Two rotating shafts in a robot arm each need a disc under an M3 end screw, to hold what sits on the shaft. One design should serve both, 2,000 pieces a year.

- Place A: the disc presses a 2 mm steel lip, with a 3.4 mm hole, on the end of an 8 mm shaft. The lip's hub is 18 mm across.
- Place B: it presses on a ball bearing's inner ring, 10 mm bore and 15.1 mm outside. The shaft ends 0.5 mm below the ring's face. The outer ring starts at 15.7 mm and stands still.
- Screws: M3 x 10 cap screws, head 5.5 mm, tightened to 2 N m.
- Speed up to 5,100 rpm, in grease at A and dry at B.

Place B is the harder one, because the disc has to bridge a 10 mm bore. At 12.5 mm outside it laps the inner ring by 1.25 mm all round and stays well clear of the outer ring.

The screw pulls with about 2 / (0.2 × 0.003) = 3.3 kN. That bends the disc between the head's edge and the ring's, 2.25 mm apart: 3,300 × 2.25 / π = 2,360 N mm across its middle. At 2 mm thick, the fully used section carries this at 260 MPa, against some 400 MPa yield for drawn bar. At 1.5 mm it would need 460 MPa and dish for good. A standard M3 washer is only 7 mm across and would fall into the bore.

I turn it from free-cutting steel, with a 3.4 mm hole. From bar, facing, drilling and parting off are one short run.

The model, in CadQuery:

```python
"""Small washer."""

import cadquery as cq

CLEAR = {3: 3.4, 4: 4.5, 5: 5.5, 6: 6.6, 8: 9}
tap = 3
washer_d = 12.5
WASHER_T = 2

result = (
    cq.Workplane("XY")
    .circle(washer_d / 2)
    .circle(CLEAR[tap] / 2)
    .extrude(WASHER_T)
)
```
